A sliding counterweight needs ballast on the side that faces the stand's arm: 10 to 11 kg, in one piece.

It sits flat on the end of a carriage 80 × 64 mm. Four M10 screws pass through it and the carriage into the main drum beyond; they stand at ±26 and ±20 mm from the centre. A round cover plate, 198.5 mm across and 1.5 thick, must lie flush over the screw heads.

Room: 250 mm in diameter and 45 mm out from the carriage, to stay clear of the arm. People walk past it, so no sharp outer edge. Theatre conditions, wiped daily. 200 a year.

Ten kilograms within 45 mm of depth calls for a dense, plain material. Mild steel S235 at 230 mm diameter and 34 mm thick comes to 1.32 million mm³ × 7.85 g/cm³ = 10.4 kg. It leaves 11 mm of the allowed depth free.

The shape is a disc, so it is turned from a slug and powder coated. The outer edge has a 10 mm radius where people can touch it. The edge toward the carriage has a 2 mm chamfer.

The outer face has a recess 200 mm wide and 1.5 deep for the cover plate. The four holes are countersunk in the recess floor, so the M10 heads stay below the plate. A 20 mm bore runs through the centre.

The model, in CadQuery:

```python
"""Inner drum."""

import cadquery as cq


def grid(us, vs):
    return [(u, v) for u in us for v in vs]


CLEAR = {3: 3.4, 4: 4.5, 5: 5.5, 6: 6.6, 8: 9, 10: 11}  # ISO 273 clearance holes
COUNTERSINK = {6: 14, 8: 18.5, 10: 23}
CARRIAGE_BOLTS = grid((-26, 26), (-20, 20))
DRUM_D = 230
DISC_T = 34

DISC_RECESS, DISC_BORE = (200, 1.5), 20

floor = DISC_T - DISC_RECESS[1]

part = (
    cq.Workplane("XZ")
    .moveTo(DISC_BORE / 2, 0)
    .lineTo(DRUM_D / 2 - 2, 0)
    .lineTo(DRUM_D / 2, 2)
    .lineTo(DRUM_D / 2, DISC_T - 10)
    .tangentArcPoint((DRUM_D / 2 - 10, DISC_T), relative=False)
    .lineTo(DISC_RECESS[0] / 2, DISC_T)
    .lineTo(DISC_RECESS[0] / 2, floor)
    .lineTo(DISC_BORE / 2, floor)
    .close()
    .revolve(360, (0, 0, 0), (0, 1, 0))
)

# Through holes down along z for ISO 10642 screws.
part = (
    part.copyWorkplane(cq.Workplane("XY", origin=(0, 0, floor)))
    .pushPoints(CARRIAGE_BOLTS)
    .cskHole(CLEAR[10], COUNTERSINK[10], 90)
)

result = part
```
